One shaft carries the rotor, bearings and motor magnet of a turbomolecular pump at 36,000 rpm. Depths are below the rotor's seat.

- Rotor: aluminium, 3 kg, with an 18.012 mm spigot 5 mm long, 1 mm fillet at its root, and four M6 screws on 30 mm. Round the spigot is a pocket of 46 mm diameter. It must stay centred when 60 K warmer.
- Fixed cap: 23.6 mm bore, 12.6 to 17.6 mm deep; purge gas leaves through the gap.
- Two bearings, 17 x 35 x 10 mm, at 18 and 136 mm, inner rings 22.8 mm across, with a loose spacer between.
- Collar from 146 mm; magnet rotor, 16 mm bore, from 164 to 199 mm.
- A nut, M15 x 1 and 10 mm high, clamps all these upward from 199 mm. The shaft must be held while it is turned, with the rotor off.
- Motor: 450 W.
- 400 a year.

Everything below the head slides on from the lower end, so the diameters step up from there: M15 thread, 16 mm magnet seat, 17 mm journal. The shaft is turned from 42CrMo4, and its seats are ground. A relief behind the thread gives the tool its run-out.

Both bearings share one journal of 17.006 mm, ground in one setting, which keeps them in line. Heated to 90 °C, their rings open by 17 x 12e-6 x 70 = 0.014 mm and pass along it freely. The upper one stops at a 22 mm shoulder, which bears on the inner ring only and leaves 0.8 mm all round in the cap for purge gas. Next to the shoulder the journal has an undercut, 2 mm wide and 0.2 mm deep, where the grinding wheel runs out. In a plain corner the wheel's rounded edge can leave metal that holds the ring off. The journal still carries 8 of the ring's 10 mm.

The head is 43 mm across and 11 mm thick. Its 18 mm bore surrounds the aluminium spigot, which grows more than steel and so tightens with heat; an aluminium bore round a steel pin would loosen. A 1.2 mm chamfer clears the spigot's fillet. The four M6 threads go right through. With the rotor off, a bar screwed to them holds the shaft.

CAD program (build123d, mm):

```python
"""Shaft, upright, head at the top. The rotor's seat is at z = 268 (HUB_Z); depths run down from there."""

from math import cos, radians, sin
from build123d import *

PITCH = {3: 0.5, 4: 0.7, 5: 0.8, 6: 1, 8: 1.25}
CLEAR = {3: 3.4, 4: 4.5, 5: 5.5, 6: 6.6, 8: 9}
G14, G38, PIPE_PITCH = 13.16, 16.66, 1.337  # G1/4 and G3/8, ISO 228
CORE = {3: 2.5, 4: 3.3, 5: 4.2, 6: 5, 8: 6.8, G14: 11.8, G38: 15.081}
BREAK = 0.3
HUB_Z = 268
SPIGOT_R = 9
SPIGOT_H = 5
ROOF_Z = HUB_Z - SPIGOT_H
SPIGOT_FILLET = 1
MAGNET_BORE_R = 8
MAGNET_H = 35
JOURNAL_R = 8.5
BEARING_H = 10
BEARING_Z = (122, 240)
LOWER_TOP, UPPER_TOP = (z + BEARING_H for z in BEARING_Z)
COLLAR_R, COLLAR_H, NUT_D, NUT_H, HEAD_R, HEAD_H = 11, 18, 15, 10, 21.5, 11
MAGNET_Z = BEARING_Z[0] - COLLAR_H - MAGNET_H
SHAFT_Z = MAGNET_Z - NUT_H - 1


def above(z):
    return Plane.XY.offset(z)


def circle_of(r, n, start=0):
    return [(r * cos(radians(start + 360 * k / n)), r * sin(radians(start + 360 * k / n))) for k in range(n)]


# Hole pattern: face, points, d, depth, kind
HEAD_TAPS = (above(HUB_Z), circle_of(15, 4), 6, HEAD_H, "tapped")  # a bar screwed on here holds the shaft while its nut is turned


def shaft_profile(stock=0):
    """Thread M15 x 1, relief, magnet seat, one journal for both bearings, and a head with the rotor's seat; stock stays for grinding."""
    thread, relief, seat, journal = NUT_D / 2, NUT_D / 2 - 0.8, MAGNET_BORE_R + 0.008 + stock, JOURNAL_R + 0.003 + stock
    step, floor, top, mouth = BEARING_Z[0] - COLLAR_H + 1, ROOF_Z - 0.5, HUB_Z + stock, SPIGOT_FILLET + 0.2 + stock
    undercut = JOURNAL_R - 0.2  # the grinding wheel runs out here, at the upper bearing's shoulder; turned to size, without stock
    return ([(relief, SHAFT_Z), (thread, SHAFT_Z + 0.8), (thread, MAGNET_Z + 1), (relief, MAGNET_Z + 1), (relief, MAGNET_Z + 4),
             (thread, MAGNET_Z + 4), (seat, MAGNET_Z + 5 + 2 * stock), (seat, step), (journal, step),
             (journal, UPPER_TOP - 2), (undercut, UPPER_TOP - 2), (undercut, UPPER_TOP), (COLLAR_R, UPPER_TOP),
             (COLLAR_R, HUB_Z - HEAD_H - 1), (COLLAR_R + 1, HUB_Z - HEAD_H), (HEAD_R - BREAK, HUB_Z - HEAD_H),
             (HEAD_R, HUB_Z - HEAD_H + BREAK), (HEAD_R, HUB_Z - BREAK), (HEAD_R - BREAK - stock, top)],
            [(0, SHAFT_Z), (0, floor), (SPIGOT_R - stock, floor), (SPIGOT_R - stock, HUB_Z - mouth), (SPIGOT_R + mouth, top)])


DOWN = (Align.CENTER, Align.CENTER, Align.MAX)


def section(outside, inside):
    return Face(Wire.make_polygon([(r, 0, z) for r, z in outside + inside[::-1]]))


def drill(*patterns):
    for face, points, d, depth, kind in patterns:
        with Locations(face), Locations(*points):
            if kind == "sunk":
                CounterSinkHole(CLEAR[d] / 2, 1.12 * d, depth, 90)
            else:
                Cylinder(d / 2, depth, align=DOWN, mode=Mode.SUBTRACT)
            if kind == "pointed":
                with Locations((0, 0, -depth)):
                    Cone(0, d / 2, 0.3 * d, align=DOWN, mode=Mode.SUBTRACT)
            if kind == "tapped":
                Cylinder(CORE[d] / 2, depth + 3 * PITCH.get(d, PIPE_PITCH), align=DOWN, mode=Mode.SUBTRACT)


with BuildPart() as shaft:
    revolve(section(*shaft_profile()), Axis.Z)
    drill(HEAD_TAPS)

result = shaft.part
```
